A soft suction cup with a rigid ring in its base needs a firm backing that joins it to a threaded stud and keeps the vacuum in. z = 0 is the ring's rear face; z runs away from the work.

- Ring: 1.5 mm thick, 15.3 mm bore, bare within 34 mm diameter; four 4.5 mm holes on a 25 mm circle.
- Screws: M4 x 8, from the cup side, entering 6.5 mm.
- Rubber base: 63 mm across, rear face at z = 7. A sealing rib, 34.6 to 40.6 mm in diameter, stands 1.2 mm proud and must be pressed level. Outside it the rubber is recessed 4.5 mm, out to 52 mm diameter.
- Stud: M12 x 1.5, hollow, its tip at z = -3, tightened to 12 N m with the cup already fitted.
- Seal on the stud: bonded washer, 18 mm outside, front face at z = 9.5; must be centred.
- Pull 300 N; vacuum 60 kPa.
- Quantity: 2,000 a year.

Rubber should seal here but not set the position. A 34 mm spigot, 7 mm high, therefore lands on the ring metal to metal, while a 60 mm flange presses the rib level with the base.

A 15 mm hub, 3 mm long, reaches through the ring. It centres the cup and lengthens the M12 thread to 12.5 mm. At the back, a recess 18.5 mm across and 1 mm deep centres the bonded washer.

The screw holes must not leak. They are blind and flat-bottomed, drilled 9.7 mm into 10.5 mm of metal, so 0.8 mm closes them and the tap still has room to run past the screw's tip.

With the cup fitted, only the flange's thin, bevelled rim is left to grip at the side. Six 5 mm holes on a 47 mm circle take a face pin spanner. They go through the flange outside the sealing rib, so they cost no vacuum.

Aluminium is turned on both sides, drilled and tapped on the mill, and black anodised.

CAD program (build123d, mm):

```python
"""Back plate."""

from build123d import *

EDGE = 0.3  # broken edges and small lead-ins
CUP_H = 27.5
FLOOR_Z = 17.5
RING_T = 1.5
RING_Z = 19
SCREWS = 4
SCREW_PCD = 25
SCREW_D = 4
SCREW_PITCH = 0.7
PLATE_D, PLATE_BACK_D, PLATE_T, PLATE_RIM = 60, 56, 3.5, 0.8
SPIGOT_D = 34
SPIGOT_H = CUP_H - RING_Z - RING_T
PLATE_H = SPIGOT_H + PLATE_T
HUB_D, HUB_H = 15, RING_Z + RING_T - FLOOR_Z  # pilot in the insert ring
SEAT_D, SEAT_DEEP = 18.5, 1  # centres the bonded seal
SCREW_TAP_DEEP, SCREW_DRILL_DEEP = 8.6, 9.7  # flat-bottomed; the tap goes three pitches past the screw's tip
PIN_HOLES, PIN_HOLE_D, PIN_PCD = 6, 5, 47  # for a face pin spanner, outside the cup's seal rib
STUD_D = 12

bore, hub, spigot = STUD_D / 2, HUB_D / 2, SPIGOT_D / 2
seat = PLATE_H - SEAT_DEEP
with BuildPart() as plate:
    with BuildSketch(Plane.XZ):
        Polygon((bore, -HUB_H), (hub - EDGE, -HUB_H), (hub, EDGE - HUB_H), (hub, 0), (spigot - EDGE, 0), (spigot, EDGE), (spigot, SPIGOT_H),
                (PLATE_D / 2, SPIGOT_H), (PLATE_D / 2, SPIGOT_H + PLATE_RIM), (PLATE_BACK_D / 2, PLATE_H),
                (SEAT_D / 2, PLATE_H), (SEAT_D / 2, seat), (bore, seat), align=None)
    revolve(axis=Axis.Z)
    with PolarLocations(SCREW_PCD / 2, SCREWS):
        Cylinder(SCREW_D / 2, SCREW_TAP_DEEP, align=(Align.CENTER, Align.CENTER, Align.MIN), mode=Mode.SUBTRACT)
        Cylinder((SCREW_D - SCREW_PITCH) / 2, SCREW_DRILL_DEEP, align=(Align.CENTER, Align.CENTER, Align.MIN), mode=Mode.SUBTRACT)
    with PolarLocations(PIN_PCD / 2, PIN_HOLES):
        Hole(PIN_HOLE_D / 2)

result = plate.part
```
